Last gear and output shaft of a robot vacuum's side-brush drive; the brush snaps onto it and is pulled off by hand. Heights are from the gearbox floor's inner face, up positive.
- Lower bearing: nylon, 6.15 mm bore, 0 to −4.9. A felt seal with a 6.1 mm hole lies below it.
- Upper bearing: 5.0 mm hole in the lid, 10.7 to 12.7.
- Driving pinion: 11 teeth, module 0.5, 20 degrees, shifted out by 0.35 module, axis 12.75 mm away, height 0.4 to 4.8. A larger wheel on the same axis passes 3.4 mm from the shaft's centre, 4.8 to 7.3.
- Brush hub: soft, with a 4.06 mm square hole from −6.8 to −13. Two beads, 0.38 mm high, stand on opposite flats at −10.6.
- 150 rpm; 0.15 N m when the brush jams. Wet dust at the lower end.
- 200,000 a year.

A 12.75 mm centre distance at module 0.5 calls for 51 teeth in all, so this gear has 40. Gear, shaft and peg are one acetal moulding: it slides well in nylon, and no joint has to carry the torque.

The shaft is 6 mm, which clears the passing wheel by 0.4 mm. It steps down to 4.8 mm in the lid. An 8 mm collar under the gear takes the pull on the floor when the brush comes off; the step takes the upward push of the brush under the lid.

The felt has to grip the shaft, which is 5.9 mm there: a 6.1 mm hole leaves a gap of 0.1 mm all round, and wet dust can reach the bearing. A shaft thick enough to fill that hole tightly would not pass down through the 6.15 mm bearing. The felt's designer is therefore asked for a 5.5 mm hole, which presses on the shaft by 0.2 mm all round. Pushed on from below, the felt gives enough to pass the square's corners, 5.66 mm across, and the end of the shaft.

Below the seal the peg is a 4 mm square with a tapered tip that finds the hub's hole. Grooves 0.38 mm deep on two flats take the beads. There the section is 4 × 3.24 mm, the weakest in torsion: 150 N mm over about 9.2 mm³ is 16 MPa, well within acetal.

The gear's faces are sunk 1 mm each, and a 2.4 mm core runs down the shaft, so that neither sinks much. The core ends above the peg, which stays solid for strength; its 4 mm section may sink slightly, which the soft hub allows. Two slides form the square and its grooves.

The part in FreeCAD (millimetres):

```python
"""Peg gear. The gearbox floor's inner face, from which the brief counts heights, lies at z = 17.6; up is +z."""

import FreeCAD as App
import Part
from FreeCAD import Vector
from math import acos, cos, pi, radians, sin, tan

WALL = 3.0
THIN = 1.6
BOSS_DRAFT = 0.6
DOME_Z = 8
BOX_Z = 16
BOX_RIM = 28.3
BOX_LID = 2
FINE = 0.5
PEG_TEETH = 40
BRUSH_GEAR_Z2 = 18
PEG_D = 6
PEG_SQUARE = 4
PEG_Z = 4.8
SHIFT = 0.35
BACKLASH = 0.1


def slope(angle):
    return tan(radians(angle))


def outline(corners):
    """A polygon."""
    return Part.Face(Part.makePolygon(corners + corners[:1]))


def gear(module, teeth, pinion):
    """Involute teeth of 20 degrees. A pinion is shifted out and has a tooth on +x, a wheel is shifted in and has a gap there."""
    shift, alpha, pitch = SHIFT if pinion else -SHIFT, radians(20), module * teeth / 2
    base = pitch * cos(alpha)
    root = pitch + module * (shift - 1.25)
    tip = pitch + module * (shift + (0.85 if pinion else 1))

    def involute(angle):
        return tan(angle) - angle

    def half(r):
        return ((pi / 2 + 2 * shift * tan(alpha) - BACKLASH / 2 / module) / teeth
                + involute(alpha) - involute(acos(min(base / r, 1))))

    def spot(r, side, k):
        angle = side * half(r) + (k + (0 if pinion else 0.5)) * 2 * pi / teeth
        return Vector(r * cos(angle), r * sin(angle), 0)

    radii, edges = (root, (root + tip) / 2, tip), []
    for k in range(teeth):
        edges += [
            Part.Arc(*[spot(r, -1, k) for r in radii]).toShape(),
            Part.LineSegment(spot(tip, -1, k), spot(tip, 1, k)).toShape(),
            Part.Arc(*[spot(r, 1, k) for r in reversed(radii)]).toShape(),
            Part.LineSegment(spot(root, 1, k), spot(root, -1, k + 1)).toShape(),
        ]
    return Part.Face(Part.Wire(edges))


def turned(profile):
    """A profile of (radius, z) corners, revolved about an upright axis."""
    face = outline([Vector(r, 0, z) for r, z in profile])
    return face.revolve(Vector(0, 0, 0), Vector(0, 0, 1), 360)


def web(root_r, hub_r, z0, z1):
    """The ring that cores a gear out between its hub and its rim."""
    base = Vector(0, 0, z0)
    return Part.makeCylinder(root_r - 1.6, z1 - z0, base).cut(Part.makeCylinder(hub_r, z1 - z0, base))


CATCH_Z = 7  # the peg's groove and the hub's bead


def peg_catch(play):
    """Two ridges, one on each side of the square."""
    flat = PEG_SQUARE / 2
    ridge = [(flat + 0.3, CATCH_Z - 1.2 - play), (flat - 0.35 - play, CATCH_Z - 0.3 - play),
             (flat - 0.35 - play, CATCH_Z + 0.3 + play), (flat + 0.3, CATCH_Z + 1.2 + play)]
    return [outline([Vector(-flat - 0.1, side * y, z) for y, z in ridge]).extrude(Vector(2 * flat + 0.2, 0, 0))
            for side in (1, -1)]


shoulder, r = DOME_Z + WALL, PEG_D / 2

peg = gear(FINE, PEG_TEETH, False).extrude(Vector(0, 0, 4))
peg.translate(Vector(0, 0, BRUSH_GEAR_Z2))
for z in (BRUSH_GEAR_Z2, BRUSH_GEAR_Z2 + 3):
    peg = peg.cut(web(FINE * (PEG_TEETH / 2 - 1.6), 4, z, z + 1))

shaft = turned([(0, shoulder), (r - 0.07, shoulder), (r, BOX_Z + THIN + 0.1), (4, BOX_Z + THIN + 0.1),
                (4, BRUSH_GEAR_Z2 + 0.5), (r, BRUSH_GEAR_Z2 + 0.5), (r - 0.1, BOX_RIM - 0.3),
                (r - 0.6, BOX_RIM - 0.3), (r - 0.6, BOX_RIM + BOX_LID), (0, BOX_RIM + BOX_LID)])
peg = peg.fuse(shaft)

# the square, with a 35 degree lead-in on all four sides
flat = PEG_SQUARE / 2
end = flat - 0.6 * slope(35)
side = outline([Vector(x, -flat, z) for x, z in [
    (-end, PEG_Z), (end, PEG_Z), (flat, PEG_Z + 0.6),
    (flat, shoulder), (-flat, shoulder), (-flat, PEG_Z + 0.6)]]).extrude(Vector(0, PEG_SQUARE, 0))
square = side.common(side.rotated(Vector(0, 0, 0), Vector(0, 0, 1), 90))
peg = peg.fuse(square)

for ridge in peg_catch(0.03):
    peg = peg.cut(ridge)

bore_z = shoulder + 1.2
depth = BOX_RIM + BOX_LID - bore_z
peg = peg.cut(Part.makeCone(1.2 - depth * slope(BOSS_DRAFT), 1.2, depth, Vector(0, 0, bore_z)))

result = peg
Part.show(result)
```
